The handle of an IP44 cable outlet joins its socket housing to the cable. Sizes in mm along the axis from the outlet's mouth.

- Housing: ends at 49, 71 across. Behind it, to 59, a spigot with a male thread of 64, pitch 2.5, 0.8 deep. A 2.9 screw enters from the side at 53 and must lock the two.
- Sponge ring, 64 by 57.6, 3 thick, to be squeezed to 2 behind the spigot.
- Terminals reach back to 70, within 44 across.
- Cable: 18 across, pulled with 100 N.
- Rubber seal on the cable from 139 to 156, to be held at 24 outside.
- Nut: female thread of 45, pitch 2.5, starting at 123. Inside, a cone closes from 29.2 across at 159 to 22 at 163.5.
- A hand pulls the plug apart by this part.
- 20,000 a year.

Between a 71 mm housing and an 18 mm cable the shape is a funnel, and the hand wants a waist. The grip narrows to about 47 mm at 106 mm and carries eight rings of ribs. It is moulded in PA6 V0, in two jaws that open sideways.

The front thread stands only 0.96 mm proud in a 64.7 mm bore. The polyamide stretches by 0.96 / 31.4 = 3.1% and strips off a plain core, which spares an unscrewing tool. A shoulder at 61 mm squeezes the sponge to 2 mm.

The rear end is a collet of eight fingers, 1.9 mm thick at their roots and 1.7 mm at the seal's end. The nut's cone closes them on it, and teeth at their tips, 16.8 mm across when closed, bite 0.6 mm into the sheath against the 100 N. The slots lean 3° for the mould's shut-off. The nut's thread has a turn to spare, to draw up on a thin cable.

The model, in CadQuery:

```python
"""Outlet grip. It ends in a collet, drawn tightened: the nut's cone closes the fingers on the seal, and their teeth bite the sheath"""

from math import radians, tan
import cadquery as cq

DRAFT, PLAY = 0.6, 0.2
SHUT_OFF = 3  # the lean of notches and slots at which a mould's halves shut on each other
CLEAR = 3.2
CABLE = 18
HOUSING = 70
HOUSING_LONG = 49
GRIP_THREAD, GRIP_THREAD_LONG, NUT_THREAD, NUT_THREAD_LONG = 64, 10, 45, 10.5
PITCH, TURNS, THREAD_DEEP, THREAD_CREST, THREAD_PLAY = 2.5, 2, 0.8, 0.7, 0.2  # moulded 60 degree threads
SPONGE = 3  # the sponge ring's thickness, free
LOCK_Z = 53
GRIP_GASKET = (64, 57.6)
GRIP_COLLAR, GRIP_COLLAR_END, GRIP_END = 69, 63, 121
GRIP_SHAPE = [(30.8, 65), (30.2, 76), (28.6, 86), (25.6, 96), (23.4, 106), (23.7, 113), (26, 119)]  # radius, z
GRIP_RIBS = [73 + 3.6 * i for i in range(8)]
NUT_FROM, NUT_END = 123, 166
NUT_INSIDE = [(NUT_THREAD / 2 + THREAD_PLAY, 135), (21, 144), (17.6, 154), (14.6, 159), (11, 163.5)]
SEAL = 24
SEAL_Z = (139, 156)
COLLET_WALL, COLLET_FINGERS, COLLET_FROM, COLLET_BITE, COLLET_SLOT = 1.6, 8, 145, 0.6, 1.8  # the slot's width at its root
SPIGOT_END = GRIP_END + NUT_THREAD_LONG
GRIP_FROM = HOUSING_LONG + PLAY  # the grip is screwed on until the lock screw's holes meet
GRIP_SHOULDER = HOUSING_LONG + GRIP_THREAD_LONG + SPONGE * 2 / 3


def turned(points):
    """A profile of (radius, z) revolved about z; a list within it is a smooth curve."""
    profile = cq.Workplane("XZ").moveTo(*points[0])
    for p in points[1:]:
        if isinstance(p, list):
            profile = profile.lineTo(*p[0]).spline(p[1:], includeCurrent=True)
        else:
            profile = profile.lineTo(*p)
    return profile.close().revolve(360, (0, 0, 0), (0, 1, 0))


def lean(high, angle=DRAFT):
    return high * tan(radians(angle))


def thread(d, mouth, male, turns=TURNS):
    """The ridge of a right-hand thread whose nut begins at z = mouth, turn by turn. Drawn tight: the nut's ridge lies on the front flank of the bolt's."""
    flank, way = tan(radians(30)), 1 if male else -1
    crest = d / 2 if male else d / 2 - THREAD_DEEP + THREAD_PLAY
    root, foot = crest - way * (THREAD_DEEP + 0.45), THREAD_CREST / 2 + (THREAD_DEEP + 0.45) * flank
    z = mouth + 1.2 + male * (THREAD_CREST + (THREAD_DEEP - THREAD_PLAY) * flank + 0.02)
    helix = cq.Wire.makeHelix(PITCH, PITCH, crest, center=cq.Vector(0, 0, z))
    turn = (
        cq.Workplane("XZ")
        .polyline([(root, z - foot), (crest, z - THREAD_CREST / 2), (crest, z + THREAD_CREST / 2), (root, z + foot)])
        .close()
        .sweep(cq.Workplane(obj=helix), isFrenet=True)
        .rotate((0, 0, 0), (0, 0, 1), 90)
    )
    return [turn.translate((0, 0, k * PITCH)) for k in range(turns)]


def lock_hole(d, end):
    """The lock screw's way in from +x to x = end; it stays outside the grip's gasket"""
    return cq.Workplane("YZ", origin=(end, 0, LOCK_Z)).circle(d / 2).extrude(HOUSING / 2)


def grip_inside():
    """Radius and z, from the collar to the collet's teeth. The neck leaves a finger no way in beside the cable"""
    bore, tooth = GRIP_THREAD / 2 + THREAD_PLAY, SEAL_Z[1] + 0.3
    return [(bore + THREAD_PLAY, GRIP_FROM), (bore, GRIP_SHOULDER), (GRIP_GASKET[1] / 2 - PLAY, GRIP_SHOULDER),
            *[(r - 2.4, z - 1) for r, z in GRIP_SHAPE[:5]], (NUT_THREAD / 2 - THREAD_DEEP - 1.8, SPIGOT_END - 2),
            (SEAL / 2 + lean(tooth - SEAL_Z[0]), SEAL_Z[0] - 1), (SEAL / 2, tooth), (CABLE / 2 - COLLET_BITE, tooth + 1)]


def collet_slots():
    mouth = COLLET_SLOT + 2 * lean(NUT_END - COLLET_FROM, SHUT_OFF)
    inner, outer = CABLE / 2 - 2, SEAL
    return (
        cq.Workplane(cq.Plane((0, 0, NUT_END), (1, 0, 0), (0, 0, -1)))
        .polarArray((inner + outer) / 2, 0, 360, COLLET_FINGERS)
        .rect(outer - inner, mouth)
        .extrude(NUT_END - COLLET_FROM, taper=SHUT_OFF)
    )


def on_cone(r):
    """z at which the nut's inner cone has this radius."""
    (r0, z0), (r1, z1) = NUT_INSIDE[-2:]
    return z0 + (z1 - z0) * (r0 - r) / (r0 - r1)


collar, spigot, neck, tip = GRIP_COLLAR / 2, NUT_THREAD / 2 - THREAD_DEEP, SEAL / 2 + COLLET_WALL, SEAL / 2 + 0.6
grip = turned([*grip_inside()[::-1], (collar, GRIP_FROM), (collar, GRIP_COLLAR_END - 1), (collar - 1, GRIP_COLLAR_END), GRIP_SHAPE,
               (GRIP_SHAPE[-1][0], GRIP_END - 0.5), (spigot, GRIP_END), (spigot, SPIGOT_END), (spigot - 0.7, SPIGOT_END), (neck + 0.6, SEAL_Z[0]),
               (neck, on_cone(neck)), (tip, on_cone(tip)), (CABLE / 2 - COLLET_BITE, SEAL_Z[1] + 2)])
grip = grip.cut(collet_slots())

waist = cq.Edge.makeSpline([cq.Vector(*p) for p in GRIP_SHAPE])
for z in GRIP_RIBS:
    r = min((waist.positionAt(k / 200) for k in range(201)), key=lambda p: abs(p.y - z)).x
    grip = grip.union(turned([(r - 1, z - 1.6), [(r - 0.1, z - 1.6), (r + 0.5, z), (r - 0.6, z + 1.6)], (r - 1.2, z + 1.6)]))

for turn in thread(GRIP_THREAD, GRIP_FROM, False):
    grip = grip.union(turn)
for turn in thread(NUT_THREAD, NUT_FROM - PITCH, True, TURNS + 1):  # a turn to spare, to draw the nut up on a thin cable
    grip = grip.union(turn)
grip = grip.cut(lock_hole(CLEAR, collar - 4))

result = grip
```
